Two upright frames, 100 a year, carry a robot's front half on a 20 mm cross shaft. In side view, y runs rearward from the drive axle and z up from the floor.

Each stands between a base plate (top z = 32; screws at y = −146, −134, 74) and an upper plate (underside z = 176; screws at y = −232, −163, −30, 156), all M4. The shaft is at (−120, 100) and must neither slide nor turn.

A rocker swings on that shaft from −4° (nose up) to +5°. It carries a flat castor shelf, 8 mm thick and open in the frame's plane from y = −168 to −96. Its rubber pads, 20 mm wide, have their tops at z = 80 when level, at y = −210 and −76. The frame must stop both, the rear one with 1,200 N. A 103 mm brake, level at (0, 85), moves with the rocker beside the frame and partly in its plane. Motor cables cross at about (−154, 140).

All the work lies in one plane, so this is a laser-cut 6061 plate. Its thickness comes from the edge threads: M4 in 8 mm leaves 2 mm of metal on each side. The seven edge holes are tapped 10 mm deep.

I draw the two stop edges by turning the level pads to −4° and +5° about the shaft, so each pad meets its edge squarely. Between them the front leg, about 25 mm wide, runs down to the base plate.

The brake rises about 10 mm at full swing, to z = 147. An arch up to z = 152 clears it and leaves a 24 mm beam above. The shaft hole is reamed, and an M4 set screw comes up to it through 12 mm of metal from below. Three windows save weight, and the middle one, 52 × 32 mm, passes the motor cables.

CAD program (build123d, mm):

```python
"""Side frame. Lying flat: x is the robot's y, y its z. The castor shelf swings round its front leg, under two edges that the end stops meet squarely."""

import math
from build123d import *

UP = (Align.CENTER, Align.CENTER, Align.MIN)
PITCH = {2.5: 0.45, 3: 0.5, 4: 0.7, 5: 0.8, 6: 1}
HEM = 28
PLATE_T = 4
BASE_TOP = HEM + PLATE_T
INNER_Z = 176
CASTOR_H = 70
PIVOT = (-120, 100)
ROCK = (-4, 5)  # castor up, castor down: a dip of 10 or a sill of 13 under the drive wheel
SHELF_T = 8
SHELF_TOP = CASTOR_H + SHELF_T
SHAFT_D = 20
STOP_H = 2
SIDE_T = 8
SIDE_NOSE, SIDE_TAIL, SIDE_BEAM_Z = -245, 170, 140
SIDE_STOPS = [(-224, -152), (-98, -58)]  # the two edges that the end stops meet
SIDE_BOSS, SIDE_KNEE, SIDE_HEEL_RAMP = 22, -128, 8  # metal under the pivot's middle; rear edge of the front leg; from the boss to the rear stop edge
SIDE_ARCH, SIDE_ARCH_TOP, SIDE_ARCH_R, SIDE_LEG = 57, 152, 45, 90  # the brake rises and falls in the arch
SIDE_WINDOWS = [(-208, 136, 30, 40), (-154, 140, 52, 32), (-88, 134, 36, 44)]  # y, z, width, height; the motor's cables pass the second
SIDE_TOP_Y, SIDE_FOOT_Y, SIDE_THREAD = (-232, -163, -30, 156), (-146, -134, 74), 10


def outline(corners):
    """A face through corners (x, y) or (x, y, radius)."""
    with BuildSketch() as face:
        Polygon(*[c[:2] for c in corners], align=None)
        for x, y, radius in (c for c in corners if len(c) == 3):
            fillet(face.vertices().sort_by_distance((x, y, 0))[0], radius)
    return face.sketch


def circles(holes):
    """A pattern of holes, given as (diameter, places)."""
    with BuildSketch() as pattern:
        for d, places in holes:
            with Locations(*places):
                Circle(d / 2)
    return pattern.sketch


def turned(profile):
    """A body of revolution about z through corners (radius, z)."""
    with BuildPart() as body:
        revolve(Plane.XZ * outline(profile), Axis.Z)
    return body.part


def tapped_hole(d, depth):
    """A blind tapped hole from z = 0 downward: thread, three pitches of core hole and the drill's point."""
    core, floor = (d - PITCH[d]) / 2, -depth - 3 * PITCH[d]
    return turned([(0, 0), (0, floor - core / math.tan(math.radians(59))), (core, floor), (core, -depth), (d / 2, -depth), (d / 2, 0)])


def rocked(y, z, angle):
    """Where a point of a rocker lies when it has turned about its pivot."""
    moved = Vector(y - PIVOT[0], z - PIVOT[1]).rotate(Axis.Z, angle)
    return PIVOT[0] + moved.X, PIVOT[1] + moved.Y


(nose, throat), (heel, toe) = [[rocked(y, SHELF_TOP + STOP_H, angle) for y in edge] for edge, angle in zip(SIDE_STOPS, ROCK)]
boss = PIVOT[1] - SIDE_BOSS
with BuildPart() as frame:
    with BuildSketch():
        add(outline([(SIDE_NOSE, INNER_Z, 2), (SIDE_NOSE, SIDE_BEAM_Z, 10), (*nose, 3), (*throat, 6), (throat[0], BASE_TOP, 1), (SIDE_KNEE, BASE_TOP, 1), (SIDE_KNEE, boss, 4),
                     (heel[0] - SIDE_HEEL_RAMP, boss, 4), (*heel, 4), (*toe, 3), (toe[0], SIDE_ARCH_TOP, SIDE_ARCH_R), (SIDE_ARCH, SIDE_ARCH_TOP, SIDE_ARCH_R), (SIDE_ARCH, BASE_TOP, 2), (SIDE_LEG, BASE_TOP, 2),
                     (SIDE_LEG, SIDE_BEAM_Z, 30), (SIDE_TAIL, SIDE_BEAM_Z, 10), (SIDE_TAIL, INNER_Z, 2)]))
        for y, z, width, height in SIDE_WINDOWS:
            with Locations((y, z)):
                RectangleRounded(width, height, 12, mode=Mode.SUBTRACT)
        add(circles([(SHAFT_D, [PIVOT])]), mode=Mode.SUBTRACT)  # H8
    extrude(amount=SIDE_T)
    for row, z, way in ((SIDE_TOP_Y, INNER_Z, 1), (SIDE_FOOT_Y, BASE_TOP, -1)):
        with Locations(*[Plane((y, z, SIDE_T / 2), z_dir=(0, way, 0)) for y in row]):
            add(tapped_hole(4, SIDE_THREAD), mode=Mode.SUBTRACT)
    with Locations(Plane((PIVOT[0], boss, SIDE_T / 2), z_dir=(0, 1, 0))):  # set screw
        Cylinder(2, SIDE_BOSS, align=UP, mode=Mode.SUBTRACT)

result = frame.part
```
